Two of these, joined at the middle, make the shell of a crawler's track roller. Take the roller's middle as datum: the chain's two rails run 19 to 44 mm to each side, 48 mm below the axis, and the roller must keep them from wandering off. A bronze bush, 38 mm outside and 22 mm long with a 3 mm flange of 45 mm, has its thrust face 42 mm out. Beyond it sits one half of a floating face seal, which needs a 55 mm housing with a 10° ramp, 9.5 mm deep, its mouth 52 mm out; a fixed 62 mm collar begins at 55 mm. The shell must also hold oil for life. End within 66 mm of the middle. A kerb puts 16.4 kN on one roller. The surroundings are mud and grit, and 2,400 halves are needed a year.

An oil space wider than the bush can't easily be bored into a one-piece roller, which is why the shell is split. At 2,400 a year a forging die pays, and C45 can be forged, welded with preheat, and hardened on the treads.

The tread is 96 mm across and runs from 19 to 48 mm, covering the rail but for about 1 mm at its rounded inner edge. Outside it a flange of 122 mm overlaps the rail by 13 mm, with about 4 mm of side room at its root.

At the joint the shell narrows to 78 mm, so the weld lies below the treads. A 5 mm deep groove takes the bead. Inside, a 58 mm chamber narrows to the bush and holds the oil.

The bush bore, flange recess and seal ramp are turned in line; the bores are ground after welding and hardening. Beyond the seal, a 64 mm mouth surrounds the collar with 1 mm of gap and keeps coarse dirt off the seal.

The part in CadQuery (millimetres):

```python
"""Roller half. Two are welded together at z = 0."""

import math
import cadquery as cq

ROLLER_Z = 146
RAIL = 30
SOLE = 22
PAD_H = 46
CHAIN_Z = PAD_H + SOLE  # pin centres of the ground run
BUSH_D = 38
BUSH_L = 22
BUSH_FLANGE = 45
BUSH_FLANGE_T = 3
SEAL_D = 55
SEAL_AT = 11.5
SEAL_GAP, SEAL_DEPTH, SEAL_RAMP, SEAL_LIP, SEAL_LIP_W = 3, 9.5, 10, 0.3, 2  # the housing of a 38 x 51 x 20 floating seal
COLLAR_D = 62
HUB_END = 16
ROLLER_THRUST = 42
TREAD_R = ROLLER_Z - CHAIN_Z - RAIL
ROLLER_FLANGE_R, WAIST_R, WAIST, TREAD_FROM, TREAD_TO, FLANGE_FROM = 61, 39, 9, 19, 48, 51
WELD_GROOVE, CHAMBER_R, CHAMBER_L = 5, 29, 10


def tan(angle):
    return math.tan(math.radians(angle))


def outline(points):
    """A closed outline through points; a third number rounds that corner."""
    corners = [p[:2] for p in points]
    sketch = cq.Sketch().polygon([*corners, corners[0]])
    for x, y, r in (p for p in points if len(p) > 2):
        sketch = sketch.reset().vertices(cq.selectors.NearestToPointSelector((x, y, 0))).fillet(r)
    return sketch.reset()


def half_section(points):
    """Radius and height of a piece that is round about z."""
    return cq.Workplane("XZ").placeSketch(outline(points))


def seal_ramp(d, depth):
    return d / 2 - (depth - SEAL_LIP_W) * tan(SEAL_RAMP)


def seal_seat(face, way, d=SEAL_D):
    """One housing of a floating seal whose lapped faces lie at that station: lead-in, retaining lip, and the ramp on which the rubber ring loads the faces."""
    lip = d / 2 - SEAL_LIP
    points = [(d / 2 + 0.2, 0), (lip, 0.6), (lip, 1), (d / 2, SEAL_LIP_W), (seal_ramp(d, SEAL_DEPTH), SEAL_DEPTH, 0.8)]
    return [(r, face + way * (SEAL_GAP / 2 + depth), *corner) for r, depth, *corner in points]


def hub_bore(thrust):
    """From the bush's seat out to the labyrinth round the collar, at one end of a roller or idler."""
    flange, mouth, floor, seat = BUSH_FLANGE / 2 + 1, COLLAR_D / 2 + 1, thrust - BUSH_FLANGE_T, seal_seat(thrust + SEAL_AT, -1)[::-1]
    return [(BUSH_D / 2, floor - 0.8), (BUSH_D / 2 + 0.8, floor), (flange, floor, 0.8), (flange, seat[0][1]), *seat, (mouth, seat[-1][1], 0.8), (mouth, thrust + HUB_END)]


ROLLER_END = ROLLER_THRUST + HUB_END
ROLLER_OUTSIDE = [(ROLLER_FLANGE_R - 1.5, ROLLER_END), (ROLLER_FLANGE_R, ROLLER_END - 1.5), (ROLLER_FLANGE_R, FLANGE_FROM + 1), (ROLLER_FLANGE_R - 1, FLANGE_FROM), (TREAD_R, TREAD_TO, 3), (TREAD_R, TREAD_FROM, 3), (WAIST_R, WAIST, 5),
                  (WAIST_R, WELD_GROOVE / 2), (WAIST_R - WELD_GROOVE, 0)]
OIL_CHAMBER = [(CHAMBER_R, 0), (CHAMBER_R, CHAMBER_L, 5), (BUSH_D / 2, ROLLER_THRUST - BUSH_L - 3)]

result = half_section([*OIL_CHAMBER, *hub_bore(ROLLER_THRUST), *ROLLER_OUTSIDE]).revolve(360, (0, 0, 0), (0, 1, 0))
```
